Sixty of these a year join a satellite antenna to the end of its mast on an outdoor inspection robot. The antenna is a 36 mm tall pod with a flat base 37 mm across, with three M2.5 threads, 5 mm deep, on a 19 mm pitch circle round its axis; the mast is a 7 mm aluminium tube with a 4 mm bore, on the same axis, and the antenna's lead with its 3.5 mm plug must pass from one into the other. The joint stays closed for the robot's life and has to bear a sideways knock of 50 N at the pod's far end.

Everything here is round about one axis, so the seat is turned from 6061 bar, and only its three screw holes need a drill jig. A 26 mm flange, 3 mm thick, lies against the pod. M2.5 x 6 screws then have 3 mm of thread in the pod's 5 mm holes.

The mast is glued into a socket 9 mm deep, bored 7.05 mm so that the glue film stays thin. The tube stops on the flange, and a 4 mm hole continues its bore for the lead and plug.

The socket is 10 mm outside, which keeps it clear of the screw heads on the 19 mm circle. At its root the knock gives 50 N x 39 mm = 2 N m on about 74 mm³, or 26 MPa, which is little for this alloy.

The model, in FreeCAD:

```python
"""Pod seat. The flange lies on z = 0; the mast goes into the socket above it."""

import FreeCAD as App
import Part
from FreeCAD import Vector

CLEAR = {2.5: 2.9, 3: 3.4, 4: 4.5, 5: 5.5, 6: 6.6}
MAST_D = 7
MAST_WALL = 1.5
SEAT_D, SEAT_T, SEAT_SOCKET_D, SEAT_SOCKET_L, POD_PCD = 26, 3, 10, 9, 19
BOND = 0.05  # a glued socket over its tube
Z = Vector(0, 0, 1)

seat = Part.makeCylinder(SEAT_D / 2, SEAT_T)
seat = seat.fuse(Part.makeCylinder(SEAT_SOCKET_D / 2, SEAT_T + SEAT_SOCKET_L)).removeSplitter()
seat = seat.cut(Part.makeCylinder((MAST_D + BOND) / 2, SEAT_SOCKET_L, Vector(0, 0, SEAT_T)))
seat = seat.cut(Part.makeCylinder((MAST_D - 2 * MAST_WALL) / 2, SEAT_T))
for i in range(3):
    center = App.Rotation(Z, i * 120).multVec(Vector(POD_PCD / 2, 0, 0))
    seat = seat.cut(Part.makeCylinder(CLEAR[2.5] / 2, SEAT_T, center))

result = seat
Part.show(result)
```
